Find room for 60 ml of water beside a gearbox in a robot that hangs on a window. A separate lid with the filler, at (106, 0), closes the tank at z = 54.5.

Datum: robot's centre at the glass; x points up as it hangs, z away from the glass.
- Floor below: z = 27.
- Gearbox: drums of 26.3 mm radius at (69, 0) and 17.5 mm at (86.5, 22.4), and a screw boss of 3.3 mm radius at (88.8, -19.8).
- Shell's inside at the lid: x = 121; y = -52 at x = 36, and y = -56 from x = 62 to 78. A boss stands at (103.5, -45.5), of 4.7 mm radius up to z = 29 and 3.3 mm above.
- Three posts on the gearbox, tops at z = 51, for 2.2 mm screws: (57.5, -17.3), (85, -11), (90, 12).
- Two hoses of 2.5 mm bore arrive from the lower end, for outlet and return.

It must drain as it hangs. Mild detergent. 50,000 a year.

The free room is a crescent round the gearbox, and the tank fills it. Inside it has about 24 cm² of floor and 25.8 mm of depth, which makes 62 ml.

The lower end wall, at x = 36, is the bottom when the robot hangs. The outlet is there, near the floor at z = 33; the return enters the same wall at z = 42.6. Both spigots are 5.5 mm long and about 3.1 mm thick, to grip the hoses, with 1.2 mm bores.

I choose ABS, injection moulded with 1.4 mm walls, because it stands the water and can be welded to a lid of the same plastic. The open top lets the core out, walls lean by 0.7°, and one slide forms both spigots. The floor's edge is rounded 2.1 mm outside and 0.7 mm inside, which keeps the wall even.

Three ears reach over the gearbox to its posts. Each is 2 mm thick under the screw head, and the heads stand beside the lid, clear of it.

The part in FreeCAD (millimetres):

```python
"""Water tank."""

import math
import FreeCAD as App
import Part
from FreeCAD import Vector

DISC_X = 69  # axis of the gearbox's larger drum from the robot's centre; the posts below are measured from it
DRAFT = 1
WALL = 2
SMALL_CLEAR = 2.5
SMALL_BOSS = 4.8
POST_Z = 51  # tops of the gearbox's three posts, which carry the tank's ears
BOARD_POSTS = [(16, -11), (21, 12)]
TANK_POSTS = [(-11.5, -17.3)]
SPIGOT_D, SPIGOT_BORE, SPIGOT_L = 3.1, 1.2, 5.5
TANK_Z, TANK_RIM_Z, TANK_T = 27.3, 54.5, 1.4  # 60 ml under the rim
TANK_END_X, TANK_OUTLET, TANK_RETURN = 36, (-44, 33), (-36.5, 42.6)


def slope(degrees):
    return math.tan(math.radians(degrees))


def pull(outline, z0, z1, draft=DRAFT):
    """A solid from z0 to z1; it narrows toward z1 by the draft. outline(less) gives the wire, drawn in by less."""
    start = outline(0).translated(Vector(0, 0, z0))
    end = outline(abs(z1 - z0) * slope(draft)).translated(Vector(0, 0, z1))
    return Part.makeLoft([start, end], True, True)


def link(a, b, width):
    """A strip with round ends about two points."""
    along = (b - a).normalize()
    side = Vector(-along.y, along.x, 0) * (width / 2)
    end = along * (width / 2)
    return Part.Wire([
        Part.LineSegment(a + side, b + side).toShape(),
        Part.Arc(b + side, b + end, b - side).toShape(),
        Part.LineSegment(b - side, a - side).toShape(),
        Part.Arc(a - side, a - end, a + side).toShape(),
    ])


def roots(part, z):
    """The inside corners in which walls, ribs and bosses rise from the floors, or hang from the roofs, at height z."""
    corners = []
    for floor in part.Faces:
        if not isinstance(floor.Surface, Part.Plane) or abs(floor.CenterOfMass.z - z) > 0.001:
            continue
        way = floor.normalAt(0, 0).z
        if abs(way) < 0.99999:
            continue
        walls = [edge for face in part.Faces if way * (face.CenterOfMass.z - z) > 0.01 for edge in face.Edges]
        corners += [edge for edge in floor.Edges if any(edge.isSame(other) for other in walls)]
    return corners


def tank_outline(less=0.0):
    """A crescent round the upper gearbox"""
    points = [Vector(x, y, 0) for x, y in (
        (100, -41.6), (91, -52.6), (78, -55.4), (62, -55), (TANK_END_X, -50.4), (TANK_END_X, -26.6), (82, -26.6), (91.5, -24), (95.6, -14), (95.6, 4), (104.4, 15.5), (104.4, 28),
        (114.6, 28), (118.4, 8), (118.4, -8), (115.8, -24), (110, -37))]
    radius = 4.5
    arcs = []
    for before, corner, after in zip(points[-1:] + points[:-1], points, points[1:] + points[:1]):
        u = (before - corner).normalize()
        v = (after - corner).normalize()
        half = u.getAngle(v) / 2
        middle = (u + v).normalize()
        centre = corner + middle * (radius / math.sin(half))
        reach = radius / math.tan(half)
        # the points run clockwise; outer corners get tighter as the outline shrinks, inner ones wider
        scale = (radius - less if u.cross(v).z > 0 else radius + less) / radius
        arcs.append((
            centre + (corner + u * reach - centre) * scale,
            centre - middle * (radius * scale),
            centre + (corner + v * reach - centre) * scale,
        ))
    edges = []
    for arc, following in zip(arcs, arcs[1:] + arcs[:1]):
        edges.append(Part.Arc(*arc).toShape())
        edges.append(Part.LineSegment(arc[2], following[0]).toShape())
    return Part.Wire(edges)


TANK_EARS = [(Vector(DISC_X + x, y, 0), Vector(root[0], root[1], 0))
             for (x, y), root in zip(TANK_POSTS + BOARD_POSTS, ((DISC_X + TANK_POSTS[0][0], -28), (97, -11), (100, 7)))]

ports = [(TANK_END_X + (TANK_RIM_Z - z) * slope(0.7), y, z) for y, z in (TANK_OUTLET, TANK_RETURN)]

part = pull(tank_outline, TANK_RIM_Z, TANK_Z, 0.7)
part = part.makeFillet(1.5 * TANK_T, [e for e in part.Edges if e.CenterOfMass.z < TANK_Z + 0.01])
for spot, root in TANK_EARS:
    ear = pull(lambda less: link(spot, root, 7 - 2 * less), TANK_RIM_Z, POST_Z)
    pocket = pull(lambda less: link(spot, (spot + root) * 0.5, SMALL_BOSS - 2 * less), TANK_RIM_Z, POST_Z + WALL)
    part = part.fuse(ear).removeSplitter().cut(pocket)
part = part.makeFillet(TANK_T / 2, roots(part, POST_Z))
for x, y, z in ports:
    spigot = Part.makeCone(SPIGOT_D / 2 + 0.05, SPIGOT_D / 2 - 0.05, SPIGOT_L + 1, Vector(x + 1, y, z), Vector(-1, 0, 0))
    part = part.fuse(spigot)
part = part.removeSplitter()
part = part.cut(pull(lambda less: tank_outline(TANK_T + less), TANK_RIM_Z, TANK_Z + TANK_T, 0.7))
part = part.makeFillet(TANK_T / 2, roots(part, TANK_Z + TANK_T))
for x, y, z in ports:
    part = part.cut(Part.makeCylinder(SPIGOT_BORE / 2, SPIGOT_L + TANK_T + 2, Vector(x - SPIGOT_L - 1, y, z), Vector(1, 0, 0)))
for spot, _ in TANK_EARS:
    part = part.cut(Part.makeCylinder(SMALL_CLEAR / 2, WALL, spot + Vector(0, 0, POST_Z)))

result = part.removeSplitter()
Part.show(result)
```
